- Shaft of a 400 W servo motor, 6,000 rpm at most. Millimetres from the mounting face, rearward positive.
- Output: plain 14 h6, ending at −30. It takes 245 N radially there, 98 N axially and 4.5 N m.
- Lip seal for a 15 h11 shaft, from −2.7 to 4.3.
- Bearing 6202 (bore 15), 6.9 to 17.9, pressed on from the front; a spring pushes it rearward with 60 N.
- Rotor: iron cores 26 across, 23.2 to 66.6, with a stainless ring 3.5 long at each end. All have 16 H7 bores, are pressed on from the rear, and must hold at 100 °C.
- Bearing 6001 (bore 12), 79.15 to 87.15. An encoder hub clamps its inner ring from behind.
- That hub: 8 bore, floor at 90.8, drawn on by an M3 screw that reaches 84.3.
- Yearly: 60,000.

Diameters fall away from one collar, so everything slides on from its own end. The collar is 19 across and fills the 1.8 mm between front bearing and first ring.

Bending is worst at the front bearing, 245 N × 42.4 mm, or 31 MPa on 15 mm. Strength is no issue. C45 is chosen because it hardens under the lip. It is turned on centres, hardened there and ground.

The seal's land is 14.95: inside h11, yet small enough for the bearing to pass without touching it. Cones lead the lip and the bearing on.

The rotor's seat is 16.04. Even 0.01 of grip presses the cores with about 25 MPa, while 4.5 N m needs about 2, so no key is cut. Heat costs the stainless rings 0.007.

A 15.5 shoulder stops the rear bearing. The 12 mm journal ends 0.3 short of the bearing's face, and the stub 0.3 short of the hub's floor, so the hub clamps the ring.

CAD program (CadQuery, mm):

```python
"""Shaft."""

import math
import cadquery as cq

FRONT_L = 17.3
BODY_L = 59.7
REAR_L = 7.3
BODY_Z = FRONT_L
REAR_Z = BODY_Z + BODY_L
COVER_Z = REAR_Z + REAR_L
LEAD_IN = 0.5
SEAL_D = 15
SEAL_W = 7
SEAL_Z = -2.7
WEB_T = 0.9
WAVE_HIGH = 1.7
WAVE_Z = SEAL_Z + SEAL_W + WEB_T
FRONT_BEARING = dict(bore=15, od=35, width=11, split=21.4)  # 6202, free to slide as the body grows
FRONT_BEARING_Z = WAVE_Z + WAVE_HIGH
SHEETS = 124
SHEET_T = 0.35
STACK = SHEETS * SHEET_T
CORE_Z = 23.2
CORE_END_Z = CORE_Z + STACK
SHAFT_D, SHAFT_L = 14, 30  # 14 h6
LAND_Z, LAND_CONE = -4.5, 1.5  # the cone leads the lip on to its land
LAND_D, LAND_END_Z = SEAL_D - 0.05, 4  # within the 15 h11 of DIN 3760; the bearing passes over the lip's track without touching it
BEARING_FIT = 0.01
ROTOR_FIT = 0.04  # H7/s6: cores and balance rings stay tight on the shaft when hot
COLLAR_D = 19
ROTOR_BORE = 16
CENTRE_D = 3.6
SHOULDER_D = 15.5
STUB_D, STUB_PLAY, SHAFT_END_Z, STUB_TAP = 8, 0.02, 90.5, 7.5
BALANCE_T = 3.5
REAR_BEARING = dict(bore=12, od=28, width=8, split=17.1)  # 6001 C3, pressed in and clamped: it locates the rotor next to the code disc
DECK_H = 3.6
WELL_DEPTH = 1
WELL_Z = COVER_Z + DECK_H - WELL_DEPTH
RETAINER_NIP = 0.25  # the outer ring stands proud of the well; the narrowest ring in the deepest seat is still clamped
RETAINER_Z = WELL_Z + RETAINER_NIP
REAR_BEARING_Z = RETAINER_Z - REAR_BEARING["width"]
HUB_Z, HUB_PLAY = RETAINER_Z, 0.3  # the hub's foot clamps the bearing's inner ring; the shaft's ends stay clear of it


def tan(degrees):
    return math.tan(math.radians(degrees))


def spigot(d, foot, top, lead=LEAD_IN):
    """A spigot's contour from its chamfered top down to its foot."""
    return [(d / 2 - lead, top), (d / 2, top - math.copysign(lead, top - foot)), (d / 2, foot)]


FRONT_SEAT_R, SEAT_R = (FRONT_BEARING["bore"] + BEARING_FIT) / 2, (ROTOR_BORE + ROTOR_FIT) / 2
JOURNAL_R, STUB_R = (REAR_BEARING["bore"] + BEARING_FIT) / 2, (STUB_D - STUB_PLAY) / 2
COLLAR_Z, COLLAR_END, SEAT_END = FRONT_BEARING_Z + FRONT_BEARING["width"], CORE_Z - BALANCE_T, CORE_END_Z + BALANCE_T
SHAFT_FRONT = [
    *spigot(SHAFT_D, LAND_Z, -SHAFT_L), (LAND_D / 2, LAND_Z + LAND_CONE), (LAND_D / 2, LAND_END_Z), (FRONT_SEAT_R, LAND_END_Z + LAND_CONE),
    (FRONT_SEAT_R, COLLAR_Z), (COLLAR_D / 2, COLLAR_Z),
]
SHAFT_REAR = [
    *spigot(2 * STUB_R, HUB_Z - HUB_PLAY, SHAFT_END_Z), *spigot(2 * JOURNAL_R, REAR_BEARING_Z, HUB_Z - HUB_PLAY),
    *spigot(SHOULDER_D, SEAT_END + LAND_CONE, REAR_BEARING_Z), (SEAT_R, SEAT_END), (SEAT_R, COLLAR_END), (COLLAR_D / 2, COLLAR_END),
]


def half_section(points):
    """A closed contour of (radius, z), to be revolved about z."""
    return cq.Workplane("XZ").polyline(points).close()


centre = CENTRE_D / 2 / tan(30)  # a 60 degree centre hole in each end, for turning and grinding
shaft = half_section(
    [(0, centre - SHAFT_L), (CENTRE_D / 2, -SHAFT_L), *SHAFT_FRONT, *SHAFT_REAR[::-1], (CENTRE_D / 2, SHAFT_END_Z), (0, SHAFT_END_Z - centre)]
).revolve(360, (0, 0, 0), (0, 1, 0))
rear_end = cq.Workplane("XY", origin=(0, 0, SHAFT_END_Z))
shaft = shaft.cut(rear_end.circle(3 / 2).extrude(-STUB_TAP))
shaft = shaft.cut(cq.Workplane("XY", origin=(0, 0, SHAFT_END_Z)).circle(2.5 / 2).extrude(-(STUB_TAP + 1.5)))

result = shaft
```
